The hollow base of a floor-mounted robot is open underneath, so that the harness can be laid in. Once that is done, the opening must be shut against dust and vermin, and opened again for cable repairs.

The opening is 560 mm across. Round it runs a ledge facing down, 10 mm above the shop floor, inside a recess of 596 mm diameter. The ledge has sixteen M5 threads evenly spaced on a 577 mm circle. A rubber gasket on it is 1.6 mm thick when squeezed.

Nothing may touch the floor, screw heads included. The cover carries only its own weight and the gasket's pressure. Condensation under the base is likely, and nobody will repaint it there. 120 a year.

Height decides this part. Of the 10 mm under the ledge, the gasket takes 1.6 and an M5 cap head 5, which leaves 3.4 mm for sheet and clearance. I take 2 mm sheet, and the heads then stay 1.4 mm off the floor.

The cover is a plain disc of 594 mm, 1 mm clear of the recess all round. Sixteen holes of 5.5 mm match the threads. They are 113 mm apart, close enough for thin sheet to press on the rubber between them.

Laser cutting makes outline and holes in one go, with no tool to pay for. Mild steel S235 is enough for a cover of 4.3 kg that carries nothing else. It is zinc plated after cutting, so that the edges are protected too.

CAD program (build123d, mm):

```python
"""Floor cover."""

import math
from build123d import *

CLEARANCE = {3: 3.4, 4: 4.5, 5: 5.5, 6: 6.6, 8: 9, 10: 11, 12: 13.5, 16: 17.5}
UP = (0, 0, 1)
FLOOR_D = 594
FLOOR_OPENING = 560
FLOOR_T = 2


def polar(r, angle):
    return r * math.cos(math.radians(angle)), r * math.sin(math.radians(angle))


def ring(count, circle, start=None):
    start = 180 / count if start is None else start
    return [polar(circle / 2, start + 360 * k / count) for k in range(count)]


FLOOR_SPOTS = ring(16, (FLOOR_D + FLOOR_OPENING) / 2)


def cut_holes(spots, d):
    with Locations(*spots):
        Circle(d / 2, mode=Mode.SUBTRACT)


def floor_outline(gasket=False):
    with BuildSketch() as sketch:
        Circle(FLOOR_D / 2)
        cut_holes(FLOOR_SPOTS, CLEARANCE[5])
        if gasket:
            Circle(FLOOR_OPENING / 2, mode=Mode.SUBTRACT)
    return sketch.sketch


with BuildPart() as part:
    extrude(floor_outline(), FLOOR_T, dir=UP)

result = part.part
```
